This is the dark trim strip along the top of a toy quadcopter. It surrounds the power button and holds the button's spring arm. Nose toward -y, heights from the floor, millimetres.

It lies flush in a recess of the canopy, 10.2 wide and 1 deep, with a round front end at y = -24.1 and an open tail end at y = 29. The canopy's top is curved along its length: z is about 33 at the front, 35.2 at y = 19 and 34 at the tail. The recess floor is 1.1 thick, with 1.8 holes at y = -17 and 2 and an opening 7 wide from y = 8.1 to 26.8.

The button's cap is 6 across at y = 11.6, with a neck 3 wide running back to y = 16.7; it moves down 0.4. Its arm ends in a pad 4.4 wide, y = 22.8 to 26.4, top at z = 33.5, with a 1.68 hole at y = 24.5. Pressing it puts 8 N mm into that pad. We need 200,000 a year.

A 1 mm ABS moulding, 10 mm wide and 53 long, follows the canopy's curve and fills the recess flush. It is glued in, so it needs no clips.

Two 1.6 mm pegs drop into the canopy's holes and set its place while the glue cures. They reach 1.5 mm below the strip, enough to pass through the 1.1 mm floor.

A keyhole opening leaves 0.5 mm round the button's cap and along its neck, so the button can tilt as it sinks without rubbing.

Behind the keyhole, a pad 4.4 mm wide and 3.8 long comes down to z = 33.5, where the spring arm's end is glued against it. A third peg enters the arm's hole. The pad gives the 8 N mm a bonded face to work on, so the peg only has to locate the arm.

The mould parts along the middle of the strip's edge, which the recess hides except at its open tail end. There a fine line shows across the strip's 10 mm end face.

CAD program (build123d, mm):

```python
"""Button strip."""

import math
from functools import cache
from itertools import accumulate, pairwise
from build123d import *

DRAFT = 1.0
RIB_DRAFT = 0.7
NOSE_BOW = 1.7
SEAM_Z = 21.7
FRAME_Z = 10.3
CROWN_Z = 36
CREASE_X, CROWN = 16, 0.35
TOP = [(-42.2, 18), (-42.15, 22), (-42, 25), (-40.6, 28.5), (-37.2, 30.9), (-30, 32.1), (-19, 33), (0, 34.1), (12, 34.65), (21, 34.9), (28, 34.3), (34, 32.5), (41, 29.2)]
NOTCH = [(0, 29), (5.2, 29), (9.6, 38), (0, 38)]  # half of the finger notch in the tail
STRIP_W, STRIP_NOSE_Y, STRIP_THICK = 10, -24, 1
STRIP_PEG_Y, STRIP_PEG_D = (-17, 2, 24.5), 1.6
BUTTON_Y, BUTTON_R, BUTTON_NECK, BUTTON_ROOT_Y, BUTTON_SLOT = 11.6, 3, 3, 16.8, 0.5  # a moulding of its own, with a seam at its root
SPRING_Z = 32.4
SPRING_THICK = 1.1
SPRING_ROOT_Y = 22.6
SPRING_END_Y = 26.4
CUP_TOP = 25.4


def slope(degrees):
    return math.tan(math.radians(degrees))


def prism(*levels, bow=0):
    """A ruled solid through outlines (z, points); bow bends the closing edge toward -y."""
    with BuildPart() as part:
        for z, points in levels:
            with BuildSketch(Plane.XY.offset(z)):
                with BuildLine():
                    Polyline(*points, close=not bow)
                    if bow:
                        ThreePointArc(points[-1], (0, points[0][1] - bow), points[0])
                make_face()
        loft(ruled=True)
    return part.part


def block(x, y, z0, z1, draft=RIB_DRAFT):
    """A rectangular rib, post or core of that size at z0, which narrows toward z1."""
    corners = lambda d: [(min(x) + d, min(y) + d), (max(x) - d, min(y) + d), (max(x) - d, max(y) - d), (min(x) + d, max(y) - d)]
    return prism((z0, corners(0)), (z1, corners(abs(z1 - z0) * slope(draft))))


def pin(d, z0, z1, draft=DRAFT):
    """A round boss or core of diameter d at z0, which narrows toward z1."""
    tip = d / 2 - abs(z1 - z0) * slope(draft)
    return turned([(0, z0), (d / 2, z0), (tip, z1), (0, z1)])


def turned(profile):
    with BuildPart() as part:
        with BuildSketch(Plane.XZ.rotated((0, 0, 115))):
            Polygon(*profile, align=None)
        revolve(axis=Axis.Z)
    return part.part


def about(middle, size):
    return middle - size / 2, middle + size / 2


def side_view(x, points, floor):
    """A smooth top line through points (y, z), closed below. All views share one pace along the line, so that lofts stay fair."""
    pace = [0, *accumulate(math.dist(a, b) for a, b in pairwise(TOP))]
    with BuildSketch(Plane.YZ.offset(x)) as view:
        with BuildLine():
            add(Edge.make_spline([Vector(point) for point in points], parameters=pace))
            Polyline(points[-1], (points[-1][0], floor), (points[0][0], floor), points[0])
        make_face()
    return view.sketch


@cache
def crown(depth=0.0):
    """All under the canopy's top and nose, or so deep under them."""
    ways = [(Vector(b) - Vector(a)).normalized() for a, b in zip(TOP, TOP[1:])]
    ways = [(a + b).normalized() for a, b in zip(ways[:1] + ways, ways + ways[-1:])]
    points = [(y + depth * way.Y, z - depth * way.X) for (y, z), way in zip(TOP, ways)]
    views = []
    for x in (-24, 0, 24):
        rise = 1 - (x / CREASE_X) ** 2
        views.append(side_view(x, [(y - NOSE_BOW * rise, z + CROWN * rise) for y, z in points], FRAME_Z))
    with BuildPart() as part:
        loft(views)
    return part.part


def strip_plan(grow=0.0, z0=SEAM_Z + 3):
    with BuildPart() as part:
        with BuildSketch(Plane.XY.offset(z0)):
            SlotCenterPoint((0, 15), (0, STRIP_NOSE_Y + STRIP_W / 2), STRIP_W + 2 * grow)
        extrude(amount=CROWN_Z + 2 - z0)
    return part.part


def sunk(depth):
    return Pos(0, 0, -depth) * crown()


def crown_height(y, x=0):
    return max(point.Z for point, _ in crown().find_intersection_points(Axis((x, y, 0), (0, 0, 1))))


def keyhole(grow, end_gap):
    with BuildPart() as part:
        with BuildSketch(Plane.XY.offset(CUP_TOP)):
            with Locations((0, BUTTON_Y)):
                Circle(BUTTON_R + grow)
                Rectangle(BUTTON_NECK + 2 * grow, BUTTON_ROOT_Y - BUTTON_Y - end_gap, align=(Align.CENTER, Align.MIN))
        extrude(amount=12)
    return part.part


@cache
def make_button_strip():
    anchor_y, anchor_z = STRIP_PEG_Y[-1], SPRING_Z + SPRING_THICK
    with BuildPart() as strip:
        add(strip_plan())
        add(crown(), mode=Mode.INTERSECT)
        add([sunk(STRIP_THICK), block((-10, 10), (NOTCH[0][1], 60), SEAM_Z, 40, 0)], mode=Mode.SUBTRACT)
        add(keyhole(BUTTON_SLOT, 0), mode=Mode.SUBTRACT)
        for y in STRIP_PEG_Y:
            with Locations((0, y)):
                add(pin(STRIP_PEG_D, crown_height(y) - 0.6, crown_height(y) - 2.5))
        add(block(about(0, 4.4), (SPRING_ROOT_Y, SPRING_END_Y), crown_height(anchor_y) - 0.6, anchor_z))
    return strip.part


result = make_button_strip()
```
